- Fixed pivot at the foot of a switch mechanism. It carries a spring's guide on one side of a steel frame and a locking hook on the other.
- Positions along the pin, from the frame's inner face: frame 0 to 2.5 mm; hook -2.7 to -0.2 mm; spring guide 19.75 to 22.25 mm.
- The pin is permanently fixed in the frame. Hook and guide each swing 43° on it and must not wander sideways. They go on at the bench, after the pin is in the frame.
- The bores in all three are made to suit the pin, with 0.2 mm of play.
- Spring load on the guide: up to 361 N across the pin, at every switching.
- The hook may have to hold the whole unit, 9.5 kg or 93 N.
- Grease-lubricated, indoors.
- 1,500 pins a year.

The pin is a short cantilever, and the spring decides its diameter. The guide's middle is 18.5 mm from the frame's outer face, so the moment there is 361 N x 18.5 mm = 6.7 N m. An 8 mm pin sees 133 MPa. A 6 mm pin would see 315 MPa and bend, since S235 yields at 235.

Mild steel is strong enough at 8 mm and welds well into the frame, which a free-cutting steel would not. The pin is bright bar, grooved and parted off, and its bearing surface stays as drawn.

Three grooves, 1 mm wide and 7 mm in diameter, take E-clips. One keeps the hook against the frame. The other two hold the guide between them, with 0.2 mm a side. Clips go on from the side at the bench and need no thread or shoulder. The grooves are clear of the frame's outer face, where the bending is greatest.

The pin is 30.9 mm long and ends 2 mm past its last groove.

CAD program (CadQuery, mm):

```python
"""Anchor pin."""

import cadquery as cq

FRAME_T = 2.5
PLAY = 0.2
PIN_D = 8
GROOVE_D = 7
GROOVE_W = 1
FAR = 50  # inner face of the far frame
GUIDE_Y = 71
ANCHOR_GROOVES = (FAR - FRAME_T - 2 * PLAY - GROOVE_W, GUIDE_Y - FRAME_T / 2 - PLAY - GROOVE_W, GUIDE_Y + FRAME_T / 2 + PLAY)


def tube(bore, d, length):
    return cq.Workplane("XY").circle(d / 2).circle(bore / 2).extrude(length)


d = PIN_D
start = ANCHOR_GROOVES[0] - FAR - 1.5
grooves = [y - FAR for y in ANCHOR_GROOVES]

p = cq.Workplane("XY", origin=(0, 0, start)).circle(d / 2).extrude(grooves[-1] + GROOVE_W + 2 - start)
for z in grooves:
    p = p.cut(tube(GROOVE_D, 2 * d, GROOVE_W).translate((0, 0, z)))

result = p
```
